- Passes the push of an air cylinder to two rods, which pull a sealing bar down from above.
- Datum: midway between the rods. They are 16 mm thick, stand 135 mm to either side, are tapped M8 in their lower ends and can be made to length.
- Cylinder: its piston acts 15 mm right of the datum, on the rods' line. The body is 52 mm square. The 16 mm piston rod, tapped M8, stands out 7 mm when drawn in. It must take no side load.
- Travel: 20 mm, starting with the piston drawn in.
- Height: only 37 mm between the cylinder's underside and a base plate, travel included.
- Sideways there is room for 165 mm each way; another moving yoke starts 45 mm behind.
- Force: 1,005 N at 8 bar.
- Dry air under a guard. One per machine, 100 a year.

Height decides the shape: 37 mm less 20 of travel leaves 17 for metal and clearance.

- **Section:** flat bar of 50 × 16 mm, 293 long. A recess 4 mm deep and 56 long lets it rise around the cylinder's body, with 2 mm to spare above and 3 below at the bottom of the stroke.
- **Strength:** the moment under the piston is 1,005 × 120 × 150 / 270 = 67,000 N·mm. About 33 × 12 mm of metal is left beside the holes, so the stress is near 85 MPa. S235 bears that, and it is three times as stiff as aluminium in the same height.
- **Piston joint:** the piston rod's end sinks into a 17 mm pocket. A 10 mm shoulder screw passes a 10.5 mm hole with 0.3 mm of end float, so the yoke can shift and the cylinder isn't pushed sideways.
- **Screws:** all heads are sunk from below, clear of the base plate.

It is sawn, drilled, recessed and zinc plated.

The part in build123d (millimetres):

```python
"""Press yoke. The piston pushes under the middle of the bars, so that the seam is pressed evenly."""

from build123d import *

UP = (0, 0, 1)
DOWN = (0, 0, -1)
RIGHT = (1, 0, 0)
BACK = (0, 1, 0)
SIDES = (1, -1)  # right, left
CLEARANCE = {3: 3.4, 4: 4.5, 5: 5.5, 6: 6.6, 8: 9}
COUNTERBORE = {3: 6.5, 4: 8, 5: 10, 6: 11, 8: 15}
G18 = (9.73, 0.907)
BAR_X = 15
ROD_X = 135
ROD_SINK = 8.5
PRESS_CYLINDER = {"bore": 40, "stroke": 25, "length": 61, "piston": 20, "side": 52, "square": 40, "screw": 5, "port": G18, "ports": (11, 46),
                  "rod": 16, "nose": 7, "sunk": 9, "thread": 8, "shoulder": 10, "grip": 4, "head": 3}
YOKE_W, YOKE_T, YOKE_PLAY, YOKE_FLOAT, SPOT_PLAY = 50, 16, 0.5, 0.3, 1
YOKE_RECESS = 56, 4  # under the cylinder: length, depth
ON_BASE = (Align.CENTER, Align.CENTER, Align.MIN)


def facing(at, way, x=None):
    """A place at a point, with its z along a way."""
    return Plane(at, x_dir=x or (BACK if abs(way[0]) > 0.9 else RIGHT), z_dir=way).location


def block(xs, ys, zs, mode=Mode.ADD):
    with Locations((min(xs), min(ys), min(zs))):
        Box(abs(xs[1] - xs[0]), abs(ys[1] - ys[0]), abs(zs[1] - zs[0]), align=Align.MIN, mode=mode)


def holes(points, way, d, depth):
    with Locations(*[facing(at, way) for at in points]):
        Cylinder(d / 2, depth, align=ON_BASE, mode=Mode.SUBTRACT)


def counterbored(points, way, d, thickness, sink, seat=None):
    holes(points, way, CLEARANCE[d], thickness)
    holes(points, way, seat or COUNTERBORE[d], sink)


def yoke(rod_x, piston_x, w, t, screw, sink, cylinder):
    """It floats between the piston rod's end and the shoulder screw's head, so that the cylinder takes no side load."""
    end = rod_x + COUNTERBORE[screw] / 2 + 4
    with BuildPart() as part:
        block((-end, end), (-w / 2, w / 2), (-t, 0))
        counterbored([(s * rod_x, 0, -t) for s in SIDES], UP, screw, t, sink)
        holes([(piston_x, 0, -t)], UP, cylinder["shoulder"] + YOKE_PLAY, t)
        holes([(piston_x, 0, -t)], UP, 2 * cylinder["thread"] + SPOT_PLAY, t - cylinder["sunk"] - cylinder["grip"] + YOKE_FLOAT)
        if cylinder["sunk"]:
            holes([(piston_x, 0, 0)], DOWN, cylinder["rod"] + SPOT_PLAY, cylinder["sunk"])
    return part.part


length, depth = YOKE_RECESS
with BuildPart() as part:
    add(yoke(ROD_X, BAR_X, YOKE_W, YOKE_T, 8, ROD_SINK, PRESS_CYLINDER))
    block((BAR_X - length / 2, BAR_X + length / 2), (-YOKE_W / 2, YOKE_W / 2), (-depth, 0), Mode.SUBTRACT)

result = part.part
```
